A joint shaft drives the rotor in a balancing machine, and one of these forks bolts each of its ends to a flange; that makes two per machine and 60 a year. From the face of that flange, the joint's centre lies at 42 mm; the flange offers a 47 H7 recess with 3 mm of free depth and four M8 threads on a 74.5 mm circle, for screws 16 mm long with 13 mm heads. The joint's cross is 43 mm long over its bare 10 mm journals and turns in needle cups, 18 mm across and 8.5 mm long, which are pressed in from outside until they measure 47 mm over their ends; the opposite fork, 58 mm across with ears 26 mm wide, must swing 15 degrees every way while the joint passes 67 N m at up to 1,098 r/min.

This fork must hold two cups in line, let the joint bend 15 degrees and centre itself on a flange. It is turned from C45 bar, which gives spigot and flange one axis, and the ears are then milled.

The spigot is 46.98 mm across and 2.5 mm long, so it stays off the recess's floor. The flange is 8 mm thick and leaves the 16 mm screws 8 mm of thread. Above it the body is 58 mm across, which clears the screw heads by 1.75 mm.

The ears stand 35 mm apart. The cross is longer than that, so it goes in tilted, through the open 18 mm bores, before the cups close them. Grooves for circlips keep the cups in. Each cup has 6 mm of bore to bear on: 67,000 / 41 / (18 x 6) = 15 MPa. Beside the ears the shoulders slope back, because the opposite fork's ears dip there when the joint bends.

The model, in CadQuery:

```python
"""Flange yoke."""

import cadquery as cq

JOINT_FLANGE, JOINT_SPIGOT, JOINT_PCD, JOINT_T = 90, 47, 74.5, 8  # DIN 90 companion flange
YOKE_D, YOKE_GAP, YOKE_EAR, JOINT_REACH = 58, 35, 26, 42
YOKE_THROAT = 18
YOKE_FILLET = 4
YOKE_SHOULDER = 28
CUP = (10, 18, 8.5)
CUP_R, CUP_GROOVE = 23.5, (19, 1.1)  # outer face of a cup, groove to DIN 472
FLANGE_HOLE = 8.4  # close fit for M8


def symmetric(half):
    return half + [(-u, v) for u, v in half[::-1]]


def ear_prism(start):
    """The side view of the yoke, extruded along x."""
    ear = YOKE_EAR / 2
    outline = symmetric([
        (JOINT_FLANGE, start),
        (JOINT_FLANGE, -YOKE_SHOULDER),
        (YOKE_D / 2, -YOKE_SHOULDER),
        (ear, -16),
        (ear, ear),
    ])
    shoulders = cq.selectors.BoxSelector(
        (-1, -YOKE_D / 2 - 1, -YOKE_SHOULDER - 1), (1, YOKE_D / 2 + 1, -15)
    )
    return (
        cq.Workplane("YZ", origin=(-JOINT_FLANGE, 0, 0))
        .polyline(outline).close().extrude(2 * JOINT_FLANGE)
        .edges(shoulders).fillet(11)
        .edges("|X and >Z").fillet(ear - 0.5)
    )


def yoke(start):
    """A fork about the joint's centre, ears along x, on a flange that faces -z."""
    ear = YOKE_EAR / 2
    flange_top = JOINT_T - JOINT_REACH
    spigot = (
        cq.Workplane("XY", origin=(0, 0, start))
        .circle((JOINT_SPIGOT - 0.02) / 2).extrude(-JOINT_REACH - start)
        .faces("<Z").edges().chamfer(0.5)
    )
    flange = (
        cq.Workplane("XY", origin=(0, 0, -JOINT_REACH))
        .circle(JOINT_FLANGE / 2).extrude(JOINT_T)
        .edges("%CIRCLE").chamfer(0.5)
    )
    shank = (
        cq.Workplane("XY", origin=(0, 0, flange_top))
        .circle(YOKE_D / 2).extrude(ear - flange_top)
        .faces(">Z").edges().chamfer(0.5)
    )
    gap = (
        cq.Workplane("XY", origin=(0, 0, -YOKE_THROAT))
        .rect(YOKE_GAP, 2 * YOKE_D).extrude(YOKE_THROAT + ear)
        .edges("|Y and <Z").fillet(YOKE_FILLET)
    )
    bore = (
        cq.Workplane("YZ", origin=(-YOKE_D, 0, 0))
        .circle(CUP[1] / 2).extrude(2 * YOKE_D)
    )
    groove = (
        cq.Workplane("YZ", origin=(CUP_R, 0, 0))
        .circle(CUP_GROOVE[0] / 2).extrude(CUP_GROOVE[1])
    )
    return (
        flange.union(spigot).union(shank)
        .intersect(ear_prism(start))
        .cut(gap)
        .cut(bore)
        .cut(groove)
        .cut(groove.mirror("YZ"))
    )


flange_holes = (
    cq.Workplane("XY", origin=(0, 0, -JOINT_REACH))
    .polarArray(JOINT_PCD / 2, 45, 360, 4)
    .circle(FLANGE_HOLE / 2).extrude(JOINT_T)
)

result = yoke(-JOINT_REACH - 2.5).cut(flange_holes)
```
